A sealed camera swings between the cheeks of a fork in sewer water at 1 bar; this pivot joins it to its drive gear. Count from the cheek's inner face, outward positive. The camera's side, at −0.5 mm, has a cone at 30° to the axis that narrows to Ø8.2 at −2.4, a plain Ø8.2 bore to −3.9 for a 6.5 × 1 O-ring, and then an M8 × 1 thread. In the cheek lie a 10 × 1.5 O-ring from 0.8 to 2.7 and a 10 × 15 × 3 ball bearing from 3.5 to 6.5. The gear, 0.8 mm thick at its Ø7.05 bore, sits at 7.2 and is clamped with 260 N by a keyed plate (flats 6 mm), a disc spring and an M7 × 0.5 nut. A cover limits the end to 11.3. The clutch slips at 0.55 N m. Forty a year.

The pivot has to go in from outside, through bearing and seal, and come out again when the seal is worn. So it is one turned piece that screws into the camera. I use 316 stainless because an O-ring runs on it in sewer water.

The M8 × 1 end is followed by a Ø6.7 neck for the static O-ring, squeezed 25% in its bore. A 30° cone then seats in the camera's cone, which centres the pivot and takes the tightening load.

The Ø9.99 journal passes through the seal and the bearing. A Ø11.4 collar at 6.55 mm faces only the bearing's inner ring, with 0.05 mm of play. Behind it a Ø14 flange is the inner face of the clutch. The Ø7 tail centres the gear and ends at 10.8 mm, inside the cover. Its two flats, 6 mm apart, key the clutch plate and also take the spanner that screws the pivot in or out.

The model, in build123d:

```python
"""Gear trunnion."""

import math
from types import SimpleNamespace as Sizes
from build123d import *

UP = (0, 0, 1)
SIDES = (1, -1)
RAMP = 30  # degrees to the axis, of the cone that seats in the camera
THIN_BEARING = Sizes(bore=10, race=11.6, outside=15, width=3)  # 6700, 430 N static
END_PLAY = 0.05
CLUTCH_PLATE_T = 0.5
SWING_CLUTCH = Sizes(d=7, pitch=0.5, flats=6, outside=14, spring_t=0.5, spring_h=0.65, nut=10, nut_h=1.6)  # 260 N
CHEEK_WALL = 6.5
TRUNNION_D, TRUNNION_SEAT_Z, TRUNNION_NECK_D, TRUNNION_NECK_L, TRUNNION_TIP_Z, TRUNNION_COLLAR_D = 8, -2.4, 6.7, 1.5, -8, 11.4
NECK_SEAT_D = 8.2
SWING_GEAR_Z = CHEEK_WALL + 0.7
SWING_GEAR_WEB = 0.8
GEAR_TRUNNION_END = 10.8


def outline(points, plane=Plane.XY):
    with BuildSketch(plane) as sketch:
        Polygon(*points, align=None)
    return sketch.sketch


def turn(*points, x=0.0, mode=Mode.ADD):
    """Revolves a half section of (radius, z) points about z, or about an axis beside it."""
    revolve(outline([(x + r, z) for r, z in points], Plane.XZ), Axis((x, 0, 0), UP), mode=mode)


def block(x0, x1, y0, y1, z0, z1, mode=Mode.ADD):
    with Locations(((x0 + x1) / 2, (y0 + y1) / 2, (z0 + z1) / 2)):
        Box(abs(x1 - x0), abs(y1 - y0), abs(z1 - z0), mode=mode)


def ramp_height(relief):
    return relief / math.tan(math.radians(RAMP))


def clutch_flats(clutch, z0, z1):
    for side in SIDES:
        block(side * clutch.flats / 2, side * clutch.d, -clutch.d, clutch.d, z0, z1, mode=Mode.SUBTRACT)


def trunnion(*outer_end):
    """It screws into the camera, sealed by an O-ring in its neck, and comes out again to renew the swing seal."""
    r, thread, neck, relief = THIN_BEARING.bore / 2 - 0.005, TRUNNION_D / 2, TRUNNION_NECK_D / 2, TRUNNION_SEAT_Z - TRUNNION_NECK_L
    turn((0, TRUNNION_TIP_Z), (thread - 0.6, TRUNNION_TIP_Z), (thread, TRUNNION_TIP_Z + 0.6), (thread, relief), (neck, relief), (neck, TRUNNION_SEAT_Z),
         (NECK_SEAT_D / 2, TRUNNION_SEAT_Z), (r, TRUNNION_SEAT_Z + ramp_height(r - NECK_SEAT_D / 2)), (r, CHEEK_WALL + END_PLAY),
         (TRUNNION_COLLAR_D / 2, CHEEK_WALL + END_PLAY), *outer_end)


flange, tail = SWING_CLUTCH.outside / 2, SWING_CLUTCH.d / 2
with BuildPart() as part:
    trunnion((TRUNNION_COLLAR_D / 2, SWING_GEAR_Z - CLUTCH_PLATE_T), (flange, SWING_GEAR_Z - CLUTCH_PLATE_T), (flange, SWING_GEAR_Z), (tail, SWING_GEAR_Z),
             (tail, GEAR_TRUNNION_END - 0.3), (tail - 0.3, GEAR_TRUNNION_END), (0, GEAR_TRUNNION_END))
    clutch_flats(SWING_CLUTCH, SWING_GEAR_Z + SWING_GEAR_WEB - 0.1, GEAR_TRUNNION_END)

result = part.part
```
